- Purpose: brings pump pressure to the rear of the small cylinder at a jack's left-hand lock, so that its rod rests clear and the lock can shut.
- Origin on the floor under the jack's centre; x right, y back, z up.
- From (−233.5, 36, 463), entering from +y, to the manifold at (168, 204, 286), entering from −x. Both seats take 6 mm tube under twin-ferrule nuts 15 mm long.
- Two tubes share the plane y = 204. One comes down at x = 120 to z = 306 and turns right; one climbs at x = 110 to z = 266 and turns right.
- Tubes in front reach back to y = 196. The back cover's inside is at y = 212.
- 700 bar; a few cm³ a stroke; wet yards.
- Quantity: 200 a year.

The line starts at the far left and ends on the right, between two tubes that already turn into the same manifold. I keep it in their plane, y = 204, with 5 mm to the tubes in front and 5 mm to the cover.

From the port it runs back, crosses behind the tower at z = 463, comes down at x = 96, and turns right at z = 286. It thus passes inside the tube at x = 120 with 18 mm between them, and has 14 mm to the horizontal runs above and below. The three lines nest without crossing.

Three bends of 12 mm radius do it. At about 731 mm it is a long tube, but the flow is too small for the 3 mm bore to matter. Seamless 316 with a 1.5 mm wall has 117 MPa at the bore at 700 bar and stands the wet.

The part in build123d (millimetres):

```python
"""Left closing tube. The origin is the tube's first end, at the lock's cylinder: (-233.5, 36, 463) in the jack, whose axes it keeps."""

from math import radians, tan
from build123d import *

STROKE = 156
LOCK_TRAVEL = 21
BASE_HALF = 178
GROUND_T = 20
WALL_TOP = 402
SEAT_T = 30
SEAT_TOP = WALL_TOP + SEAT_T
LOCK_IN = 132
LOCK_W = 39
LOCK_BACK = LOCK_IN + LOCK_W
GUIDE_X = LOCK_BACK + LOCK_TRAVEL
RELEASE_BODY = (50.5, 52, 40)
RELEASE_PORT_X, RELEASE_PORT_Z = (24, 41.5), 31  # rod side and cap side
BARREL_D = 140
BARREL_FLOOR = 24
BARREL_Z = GROUND_T
PISTON_H = 39
GLAND_NOSE = 6
GLAND_Z = BARREL_FLOOR + PISTON_H + STROKE  # over the barrel's foot
PORT_HIGH = GLAND_Z + GLAND_NOSE / 2
PORT_FACE = BARREL_D / 2 - 1.5
STRIKER_X = -60
TUBE_D, TUBE_WALL, TUBE_R = 6, 1.5, 12
FITTING_SEAT = 10
TEE_H = 17
GALLERY_X = 33  # plane of the tubes and galleries, from the right wall
ADVANCE_Z, RETRACT_Z = 266, 346
COUPLER_BLOCK_Y = (-124, -82)
RISE_Y, RISE_ANGLE = -5, 35
MANIFOLD_Y = (136, 221)
RETURN_Z = 376
VALVE_Y = 187
VALVE_Z = 326
ROD_TUBE_Y, VENT_Y, LOCK_TUBE_Y, REAR_TUBE_Y = 177, 185, 193, 204  # planes of the tubes
CLOSING_Z, CLOSING_X, LOCK_TUBE_X = (306, 286), (120, 96), (-25, -118)  # right and left
RISER_Y, RISER_KNEE, PISTON_TUBE_X, RELEASE_KNEE = 108, 110, 110, 60  # corners of the tubes
HOLDING_Y = (71, 101)
HOLDING_Z = (1, 45)
HOLDING_INLET_X = 20
HOLDING_PORT_Z = 30
HOLDING_TOP_Y = 84
TIMING_BODY, TIMING_Z, TIMING_AXIS = (48, 36, 90), 248, (28, 19)
TIMING_PORT_X = 10
TIMING_X = STRIKER_X - TIMING_AXIS[0]
TIMING_FEED_Z = ADVANCE_Z + 36
SIDES = (1, -1)
TUBE_X, MANIFOLD_SEAT = BASE_HALF + GALLERY_X, BASE_HALF - FITTING_SEAT
TIMING_SEAT, TIMING_TOP = TIMING_X + TIMING_BODY[0] + FITTING_SEAT, TIMING_Z + TIMING_BODY[2]
RELEASE_TUBE_X, RELEASE_TUBE_Z = [GUIDE_X + x for x in RELEASE_PORT_X], SEAT_TOP + RELEASE_PORT_Z
HOLDING_SEAT, HOLDING_TUBE_Z = HOLDING_Y[1] + FITTING_SEAT, BARREL_Z + HOLDING_PORT_Z
TEE_X, TEE_Z = TIMING_X + TIMING_PORT_X, TIMING_TOP + TEE_H


def jog(offset):
    """How far a tube runs while it steps aside."""
    return round(offset / tan(radians(RISE_ANGLE)), 1)


def lock_tube_way(side, port_x, y, x, z, end):
    """From a release cylinder to the back, across, down to the level z, and along it to its end."""
    return [(side * port_x, RELEASE_BODY[1] / 2 + FITTING_SEAT, RELEASE_TUBE_Z), (side * port_x, y, RELEASE_TUBE_Z), (x, y, RELEASE_TUBE_Z), (x, y, z), (end, y, z)]


TUBES = {  # the corners of each tube's centre line
    "Advance tube": [(TUBE_X, COUPLER_BLOCK_Y[1] + FITTING_SEAT, ADVANCE_Z), (TUBE_X, MANIFOLD_Y[0] - FITTING_SEAT, ADVANCE_Z)],
    "Retract tube": [(TUBE_X, COUPLER_BLOCK_Y[1] + FITTING_SEAT, RETRACT_Z), (TUBE_X, RISE_Y, RETRACT_Z), (TUBE_X, RISE_Y + jog(RETURN_Z - RETRACT_Z), RETURN_Z),
                     (TUBE_X, MANIFOLD_Y[0] - FITTING_SEAT, RETURN_Z)],
    "Piston side tube": [(HOLDING_INLET_X, HOLDING_SEAT, HOLDING_TUBE_Z), (HOLDING_INLET_X, REAR_TUBE_Y, HOLDING_TUBE_Z), (PISTON_TUBE_X, REAR_TUBE_Y, HOLDING_TUBE_Z),
                         (PISTON_TUBE_X, REAR_TUBE_Y, ADVANCE_Z), (MANIFOLD_SEAT, REAR_TUBE_Y, ADVANCE_Z)],
    "Rod side tube": [(0, HOLDING_SEAT, HOLDING_TUBE_Z), (0, ROD_TUBE_Y, HOLDING_TUBE_Z), (0, ROD_TUBE_Y, RETURN_Z), (MANIFOLD_SEAT, ROD_TUBE_Y, RETURN_Z)],
    "Riser tube": [(0, HOLDING_TOP_Y, BARREL_Z + HOLDING_Z[1] + FITTING_SEAT), (0, HOLDING_TOP_Y, RISER_KNEE), (0, RISER_Y, RISER_KNEE + jog(RISER_Y - HOLDING_TOP_Y)),
                   (0, RISER_Y, BARREL_Z + PORT_HIGH), (0, PORT_FACE + FITTING_SEAT, BARREL_Z + PORT_HIGH)],
    "Release tube": [(TIMING_SEAT, VALVE_Y, TIMING_FEED_Z), (RELEASE_KNEE, VALVE_Y, TIMING_FEED_Z), (RELEASE_KNEE + jog(VALVE_Z - TIMING_FEED_Z), VALVE_Y, VALVE_Z),
                     (MANIFOLD_SEAT, VALVE_Y, VALVE_Z)],
    "Vent tube": [(TIMING_SEAT, VENT_Y, ADVANCE_Z), (MANIFOLD_SEAT, VENT_Y, ADVANCE_Z)],
    **{f"{name} lock tube": lock_tube_way(s, RELEASE_TUBE_X[0], LOCK_TUBE_Y, x, TEE_Z, TEE_X + s * FITTING_SEAT) for name, s, x in zip(("Right", "Left"), SIDES, LOCK_TUBE_X)},
    **{f"{name} closing tube": lock_tube_way(s, RELEASE_TUBE_X[1], REAR_TUBE_Y, x, z, MANIFOLD_SEAT) for name, s, x, z in zip(("Right", "Left"), SIDES, CLOSING_X, CLOSING_Z)},
}
name = "Left closing tube"

corners = [Vector(p) - Vector(TUBES[name][0]) for p in TUBES[name]]
with BuildPart() as piece:
    with BuildLine() as way:
        FilletPolyline(*corners, radius=TUBE_R) if len(corners) > 2 else Line(*corners)
    with BuildSketch(Plane(corners[0], z_dir=corners[1])):
        Circle(TUBE_D / 2)
        Circle(TUBE_D / 2 - TUBE_WALL, mode=Mode.SUBTRACT)
    sweep(path=way.line)

result = piece.part
```
